We need a flexible cover between the palm and the moving thumb of a prosthetic hand, 1,000 a year, to keep dirt and fingers out.

Origin: centre of the wrist face; X to the fingertips, Y to the little finger, Z out of the palm. The rubber-covered palm has an opening from X 0 to 54 and Y -31 to 2.5; its surface there lies between Z 15 and 22. Ribs 0.5 mm high and 3.4 mm wide stand on the palm: one crosses it at about X 57, just beyond the opening, two end beside the opening at X 44.5 and 51, Y -31, and one ends at X 49, Y 3. The wrist plate, 50 mm across and 4 mm thick, must stay free.

The thumb swings 68° toward -Y about an axis along X at Y -9.5, Z 19. It also flexes 32° about a crosswise pivot at X 19, Z 28.5, which runs in molybdenum grease, as do the thumb's drive and link next to it. From the pivot the thumb's axis rises toward the fingertips, at 3° when shut, 35° when open and 9° as drawn. Its housing has a waist 37 mm along that axis from the pivot, 23 mm deep (from 3 mm below the axis to 20 mm above) and about 20 mm wide, where the cover can end. Only 0.6 N m holds the swing in position, so the cover mustn't push it back.

The swing is held by only 0.6 N m, so the cover has to unfold rather than stretch. I make it of EPDM at 30 Shore A with a 1 mm wall, compression moulded between two slides and peeled off its core; rubber this soft comes off over the folds. EPDM swells in mineral oil, so all the molybdenum grease under the cover, on the thumb's pivot, drive and link, must be one made with polyglycol oil. Silicone oil would spare the EPDM too, but it creeps and would spoil the glue at the foot.

Two pleats at the foot hold the spare length. They are deepest at the web and on the little finger's side, which open most as the thumb moves, and die out at the heel. The foot is also wider on the side to which the thumb swings. With the thumb fully open the web should still stretch about 7%, which needs a test.

The cuff is moulded about 5% smaller than the housing's waist and grips by that stretch. At the palm a 0.9 mm foot turns inward round the opening and gives a face for glue. Cut to a bare palm it would ride up on the ribs, so it has recesses 0.5 mm deep where they run under it, and is 0.4 mm thick there. A fourth rib, whose end just reaches the cover at X 49 on the little finger's side, has its recess too. The hem is cut back round the 50 mm wrist plate. That cut stops at X 4.2, 0.2 mm past the plate. Run on to X 6, it would leave a hole about 2 mm long and 3 mm high over the palm on the little finger's side, where dirt gets in. Five bands, 0.5 mm high, ring the upper part.

The model, in CadQuery:

```python
"""Gaiter. Of 30 Shore A. Its cuff is stretched 5% into the housing's waist, and it is glued to the palm by a foot that turns inward."""

import cadquery as cq
import math

WRIST_D = 50
WRIST_T = 4
PARTING = -8
PALM_ROWS = [(4.1, -24, 24, -24.5, 22, (2.6, 2), PARTING), (9, -28, 28.5, -26, 21.5, (3.4, 2), PARTING),
             (16, -33.2, 33.8, -27.5, 21, (4.6, 2), PARTING), (35, -37.5, 37.8, -30, 20, (4.4, 2.5), PARTING),
             (55, -39, 41, -30.5, 20, (4, 3.1), PARTING), (72, -40, 44, -30, 20, (3.8, 3.7), PARTING)]
PALM_END, PALM_LIP, PALM_SLANT, PALM_CUP, PALM_TILT, THUMB_HOLLOW = 83.5, 5, 0.1, 0.2, 0.02, 0.07
STRAP_X = 18
RIB_W, RIB_H = 3.4, 0.5
# Centre lines of the palm's ribs that reach under the gaiter: one at the web, two on the thumb's side, and one that just touches it toward the little finger
RIB_LINES = [((56.8, -48), (55.8, 0), (42.3, 50)), ((50.4, -48), (50.9, -40), (50.9, -33)), ((44, -48), (44.5, -40), (44.5, -33)), ((49.4, 5), (43.9, 25), (35.4, 50))]
SWING_AT = (-9.5, 19)
GAITER_ROWS = [((57, 4), (3, 4), 16, 2.5, 0), ((57, 17.5), (1.6, 20), 16, 2.7, 0), ((54, 21.5), (1.6, 29), 15.5, 2.8, 0), ((52, 25.2), (4.2, 37), 14.8, 2.5, 0),
               ((51.6, 26.4), (10.5, 43.8), 13.7, 2.4, 0.05), ((52.3, 27.7), (24, 49.3), 11.9, 2.8, 0.2), ((53.8, 29.1), (38.6, 51.7), 10.3, 2.85, 0.42),
               ((57.1, 31), (50.9, 54.1), 10.3, 2.15, 0.6)]
GAITER_PLEATS = [(1.3, 0, 1), (1.4, 4.2, 1), (1.72, 5.2, 0), (2.04, 4.2, -1), (2.1, -3, -1), (2.24, -3, 1), (2.3, 1.5, 1), (2.63, 2.3, 0), (2.96, 1.5, -1), (3, 0, -1)]
GAITER_BANDS = [(3.3, 3.6), (4.1, 4.5), (5.1, 5.5), (6, 6.2), (6.65, 6.9)]
GAITER_WALL, GAITER_FOOT, BAND_H, GAITER_FLARE, GAITER_HEM = 1, 0.9, 0.5, 8.5, 14.5


def section(x, y0, y1, z0, z1, n, mid, slope, warp):
    """The outline across X at x: y0 to y1 wide at height mid, z0 to z1 high. n: (above, below), 2 an ellipse, 3 full, 6 nearly square. Both halves lean in from mid by slope, the draft."""
    y, half, edges = (y0 + y1) / 2, (y1 - y0) / 2, []
    for high, power in zip((z1 - mid, z0 - mid), n):
        lean = min(slope * abs(high), 0.6 * half)
        turns = [k * math.pi / 400 for k in range(401)]
        rise = [abs(math.sin(t)) ** (2 / power) if 0 < k < 400 else 0 for k, t in enumerate(turns)]
        fine = [cq.Vector(x, y + (half - lean * r) * math.copysign(abs(math.cos(t)) ** (2 / power), math.cos(t)), mid + high * r) for t, r in zip(turns, rise)]
        run = [0]
        for a, b in zip(fine, fine[1:]):
            run.append(run[-1] + (b - a).Length)
        points = [fine[0]]
        i = 0
        for k in range(1, 12):
            s = run[-1] * k / 12
            while run[i + 1] <= s:
                i += 1
            points.append(fine[i] + (fine[i + 1] - fine[i]) * ((s - run[i]) / (run[i + 1] - run[i])))
        points.append(fine[-1])
        ways = [cq.Vector(0, -lean, way * high).normalized() * (run[-1] / 12) for way in (1, -1)]
        ways = [(warp(p + way * 0.001) - warp(p)) * 1000 for p, way in zip((points[0], points[-1]), ways)]
        edges.append(cq.Edge.makeSpline([warp(p) for p in points], tangents=ways, parameters=list(range(13)), scale=False))
    return cq.Wire.assembleEdges(edges)


def rounded(s, depth):
    """Rows that close the end s over depth: flat, with an edge of that radius."""
    x, y0, y1, z0, z1, n, mid = s
    out = []
    for f in (0.12, 0.2, 0.3, 0.4, 0.5, 0.6, 0.7, 0.8, 0.87, 0.93, 0.97, 0.99, 1):
        edge = abs(depth) * (1 - f)
        out.append((x + depth * (1 - math.sqrt(1 - f * f)), y0 + edge, y1 - edge, z0 + edge, z1 - edge, n, mid))
    return out


def even(rows):
    """Rows at even steps, on curves that pass through the given ones and never overshoot them: a loft through uneven sections bulges."""
    flat = [(*r[:5], *r[5], r[6]) for r in rows]
    steps = [math.hypot(b[0] - a[0], max(abs(v - u) for u, v in zip(a[1:5], b[1:5]))) for a, b in zip(flat, flat[1:])]
    rates = [[(v - u) / h for u, v in zip(a, b)] for a, b, h in zip(flat, flat[1:], steps)]
    slopes = [rates[0], *([2 * p * q / (p + q) if p * q > 0 else 0 for p, q in zip(a, b)] for a, b in zip(rates, rates[1:])), rates[-1]]
    out, count = [], min(max(round(sum(steps) / 15), 20), 40)
    for i in range(count):
        s, k = i * sum(steps) / (count - 1), 0
        while k < len(steps) - 1 and s > steps[k]:
            s, k = s - steps[k], k + 1
        t, h = s / steps[k], steps[k]
        r = [(1 + 2 * t) * (1 - t) ** 2 * a + t * (1 - t) ** 2 * h * p + t * t * (3 - 2 * t) * b + t * t * (t - 1) * h * q for a, b, p, q in zip(flat[k], flat[k + 1], slopes[k], slopes[k + 1])]
        out.append((*r[:5], (r[5], r[6]), r[7]))
    return out


def laid(rows, wall):
    def slope(k, i):
        a, b = rows[max(k - 1, 0)], rows[min(k + 1, len(rows) - 1)]
        return (b[i] - a[i]) / (b[0] - a[0])

    rows = [(r[0], *(r[i] + wall * math.hypot(1, slope(k, i)) * (1 if i % 2 else -1) for i in range(1, 5)), *r[5:]) for k, r in enumerate(rows)]
    first = (rows[0][0] - abs(wall) / 8, *rows[0][1:])
    last = (rows[-1][0] - wall, *rows[-1][1:])
    return even([first, *rows[1:-1], *rounded(last, -max(PALM_LIP - wall, 1))[::-1]])


def cupped(wall, p):
    """Hollows the palm across its width and under the outswung thumb, and slants its end along the row of knuckles."""
    u = (p.y - 3) / 24
    rise = max((p.z - PARTING) * (1 + wall / 36) - 2, 0)
    dip = min(max((p.x - WRIST_T) / 55, 0), 1) * (PALM_CUP * math.exp(-2.2 * u * u) + PALM_TILT * u)
    dip += THUMB_HOLLOW * math.exp(-((p.x - 55) / 14) ** 2 - ((p.y + 28) / 12) ** 2)
    z = p.z - dip * rise * rise / 24
    return cq.Vector(p.x - (PALM_SLANT * p.y + 0.02 * (z - PARTING)) * max((p.x - 30) / (PALM_END - 30), 0), p.y, z)


def palm_body(wall=0.0, draft=1.5):
    """The palm's body, or what lies wall inside it; a negative wall gives a larger body."""
    rows = laid([*PALM_ROWS, (PALM_END, *PALM_ROWS[-1][1:])], wall)
    near = [(rows[max(k - 1, 0)], rows[min(k + 1, len(rows) - 1)]) for k in range(len(rows))]
    steep = [min(math.hypot(1, max(abs(b[1] - a[1]), abs(b[2] - a[2])) / (b[0] - a[0])), 4) for a, b in near]
    return cq.Solid.makeLoft([section(*r, math.tan(math.radians(draft)) * s, lambda p: cupped(wall, p)) for r, s in zip(rows, steep)])


def gaiter_section(t, grow, pleat=0.0, lift=0.0):
    """The gaiter's section at t of the way from palm to cuff. A pleat is deepest at the web and toward the little finger, and dies out at the heel."""
    k = min(max(int(t), 0), len(GAITER_ROWS) - 2)
    rows, f = [[*r[0], *r[1], *r[2:]] for r in GAITER_ROWS], t - k
    bend = [[a - 2 * b + c for a, b, c in zip(*rows[i - 1:i + 2])] if 1 < i < len(rows) - 1 else [0] * 7 for i in (k, k + 1)]
    x0, z0, x1, z1, half, n, taper = (u + (v - u) * f - f * (1 - f) * ((1 - f) * p + f * q) / 2 for u, v, p, q in zip(*rows[k:k + 2], *bend))
    web, heel = cq.Vector(x0, SWING_AT[0], z0), cq.Vector(x1, SWING_AT[0], z1)
    up, length = (heel - web).normalized(), (heel - web).Length
    place = cq.Plane(origin=web, xDir=up.cross(cq.Vector(0, -1, 0)), normal=(0, -1, 0))
    flare = GAITER_FLARE * min(max((4 - t + 0.25 * min(grow, 0)) / 3, 0), 1)  # on the side to which the thumb swings

    def pleated(p):
        at_heel, width = (p.y / length) ** 3, 1 + taper * (p.y / length - 0.5)
        return cq.Vector(p.x, p.y, p.z * (width + (0.2 * pleat * (1 - at_heel) - 0.45 * flare * at_heel if p.z > 0 else pleat * (1 - at_heel)) / half))

    outline = section(lift, -min(grow, 0.3 * grow) - 0.7 * pleat, length + grow, -half - grow, half + flare + grow, (n + 0.2 * flare, n), 0, 0, pleated)
    return outline.moved(cq.Location(place))


def gaiter_body(wall=0.0):
    last = len(GAITER_ROWS) - 1
    if wall:
        stops = [(-0.1 * wall, -wall), (1, -wall), *((t, -wall, out, way * wall) for t, out, way in GAITER_PLEATS if way), *((t, -wall, 0, -0.3 * wall * (t < 5)) for band in GAITER_BANDS for t in band), (last + 0.1 * wall, -wall)]
    else:
        stops = [(0, 0), (1, 0), *((t, 0, out) for t, out, _ in GAITER_PLEATS), *(stop for a, b in GAITER_BANDS for stop in ((a - 0.07, 0), (a, BAND_H), (b, BAND_H), (b + 0.07, 0))), (last, 0)]
    rings = [gaiter_section(*stop) for stop in stops]
    bands = [cq.Face.makeRuledSurface(e, f) for a, b in zip(rings, rings[1:]) for e, f in zip(a.Edges(), b.Edges())]
    shell = cq.Shell.makeShell([cq.Face.makeFromWires(rings[0]), *bands, cq.Face.makeFromWires(rings[-1])])
    return cq.Solid.makeSolid(shell).fix()


def thumb_opening():
    """The plan of the opening, from corners (x, y), or (x, y, r) where the corner is rounded."""
    corners = [(0, -9.5), (7, -9.5, 4), (20, -21, 10), (54, -21.5, 8), (50, 11, 13), (17, 12, 10), (7, 9, 4), (0, 9)]
    plan = cq.Workplane("XY", origin=(0, SWING_AT[0], 0)).moveTo(*corners[0])
    for k, (x, y, *r) in enumerate(corners[1:], 1):
        if not r:
            plan = plan.lineTo(x, y)
            continue
        p = cq.Vector(x, y, 0)
        u, v = ((cq.Vector(*corners[i % len(corners)][:2], 0) - p).normalized() for i in (k - 1, k + 1))
        half = u.getAngle(v) / 2
        reach = r[0] / math.tan(half)
        start, end = p + u * reach, p + v * reach
        middle = p + (u + v).normalized() * (r[0] / math.sin(half) - r[0])
        plan = plan.lineTo(start.x, start.y).threePointArc((middle.x, middle.y), (end.x, end.y))
    return plan.close()


foot = cq.Workplane(obj=palm_body(-GAITER_FOOT)).cut(thumb_opening().extrude(40))

room = (
    cq.Workplane(obj=gaiter_body(GAITER_WALL))
    .cut(foot)
    .cut(cq.Workplane("XY", origin=(-1, -50, 0)).box(STRAP_X + 1, SWING_AT[0] + 50, GAITER_HEM + 1.5, centered=False))  # closes the hem
)

# The ribs that reach under the gaiter
ribs = cq.Workplane("XY", origin=(0, 0, PARTING - 4))
for start, middle, end in RIB_LINES:
    ribs = ribs.moveTo(*start).threePointArc(middle, end).offset2D(RIB_W / 2).extrude(30 - (PARTING - 4))
ribs = ribs.intersect(cq.Workplane(obj=palm_body(-RIB_H)))

gaiter = (
    cq.Workplane(obj=gaiter_body())
    .cut(room)
    .cut(cq.Workplane(obj=palm_body()))
    .cut(ribs)  # recesses for the palm's ribs
    .cut(cq.Solid.makeCylinder((WRIST_D + 0.4) / 2, WRIST_T + 1.2, cq.Vector(-1, 0, 0), cq.Vector(1, 0, 0)))  # clears the wrist plate by 0.2, and leaves no hole over the palm
    .cut(cq.Workplane("XY", origin=(-1, -50, 0)).box(71, 70, GAITER_HEM, centered=False))
)

result = cq.Workplane(obj=max(gaiter.solids().vals(), key=lambda s: s.Volume()))
```
